The forearm of a foundry robot is rolled by a small servo motor through one pair of spur gears, and this is the motor's gear. It meshes with a wheel of 80 teeth, module 1.5, at 79.5 mm centres, whose teeth lie 24 to 40 mm from the motor's mounting face. The shaft is 19 mm across and ends 35 mm from that face; it has a shoulder at 5 mm, a 6 mm wide key that stands 2.5 mm proud, and an M6 thread in its end. Everything turns in a greased pocket, 46 mm across and 49 mm deep from the same face. Peak torque is 9.5 N m and speed reaches 4,200 rpm, with frequent reversals. Play in the mesh should stay below 0.1 mm. Yearly need: 300.

Centre distance and module leave no choice of teeth: 2 × 79.5 / 1.5 − 80 = 26. The tips are 42 mm across and clear the pocket by 2 mm all round.

At peak the teeth carry 9.5 / 0.0195 = 490 N, which is little. Wear from reversals matters more, so the gear is hobbed from 16MnCr5 and case-hardened, and its bore and flanks are ground last. The teeth are thinned by 0.04 mm, half of the mesh's 0.08 mm of play.

The face is 18 mm wide and overlaps the wheel by 1 mm at each end. An 18 mm hub of 34 mm diameter bridges the way back to the shaft's shoulder, against which a screw in the shaft's end can draw it.

The teeth reach 6 mm past that end. A recess of 26 × 5 mm brings the screw's washer to within 1 mm of the shaft. At the keyway's corners 5.0 mm of steel remain below the tooth roots, and 4.6 mm round the recess.

The part in CadQuery (millimetres):

```python
"""Pinion 4. The teeth start at z = 0, which lies 23 mm from the motor's mounting face; +z points away from the motor."""

import math
import cadquery as cq

module, teeth, width, bore, hub, hub_l = 1.5, 26, 18, 19, 34, 18
KEY = (6, 6, 3.5)  # DIN 6885: width, height, depth in the shaft
KEY_PLAY = 0.3
WASHER_RECESS = (26, 5)  # diameter and depth: it brings the end washer to 1 mm from the end of the motor's shaft, on which it is drawn down
BACKLASH = 0.04
SLIP = 0.02
LEAD = 0.8


def polar(r, degrees):
    return r * math.cos(math.radians(degrees)), r * math.sin(math.radians(degrees))


def flank(module, teeth, backlash=BACKLASH):
    """One flank of a 20 degree involute tooth from root to tip: radius, and angle from the tooth's middle."""
    pitch, pressure = module * teeth / 2, math.radians(20)
    base, root, tip = pitch * math.cos(pressure), pitch - 1.25 * module, pitch + module
    at_base = (math.pi * module / 2 - backlash) / (2 * pitch) + math.tan(pressure) - pressure
    points = [(root, math.degrees(at_base))]
    for k in range(6):
        r = base + (tip - base) * (k / 5) ** 1.4
        a = math.acos(min(base / r, 1))
        points.append((r, math.degrees(at_base - math.tan(a) + a)))
    return points


def toothed(module, teeth):
    """The closed outline of all teeth, in x, y."""
    curve, step = flank(module, teeth), 360 / teeth
    root, tip = curve[0][0], curve[-1][0]
    sketch = cq.Workplane("XY").moveTo(*polar(root, -curve[0][1]))
    for k in range(teeth):
        rise = [polar(r, k * step - a) for r, a in curve]
        fall = [polar(r, k * step + a) for r, a in reversed(curve)]
        sketch = (
            sketch.lineTo(*rise[1])
            .spline(rise[2:], includeCurrent=True)
            .threePointArc(polar(tip, k * step), fall[0])
            .spline(fall[1:6], includeCurrent=True)
            .lineTo(*fall[6])
            .threePointArc(polar(root, (k + 0.5) * step), polar(root, (k + 1) * step - curve[0][1]))
        )
    return sketch.close()


r, back = (bore + SLIP) / 2, -hub_l
wheel = toothed(module, teeth).extrude(width)
wheel = wheel.union(cq.Workplane("XY").circle(hub / 2).extrude(back))

# Bore, with a lead at the hub's end
wheel = wheel.cut(
    cq.Workplane("XZ")
    .polyline([(0, back), (r + LEAD, back), (r, back + LEAD), (r, width), (0, width)])
    .close()
    .revolve(360, (0, 0, 0), (0, 1, 0))
)

# Recess for the end washer
d, sunk = WASHER_RECESS
wheel = wheel.cut(
    cq.Workplane("XZ")
    .polyline([(0, width), (d / 2, width), (d / 2, width - sunk + 1), (d / 2 - 1, width - sunk), (0, width - sunk)])
    .close()
    .revolve(360, (0, 0, 0), (0, 1, 0))
)

# Keyway
key_top = bore / 2 + KEY[1] - KEY[2]
wheel = wheel.cut(
    cq.Workplane("XY", origin=(0, 0, back))
    .box(key_top + KEY_PLAY, KEY[0], width - back, centered=(False, True, False))
)

result = wheel
```
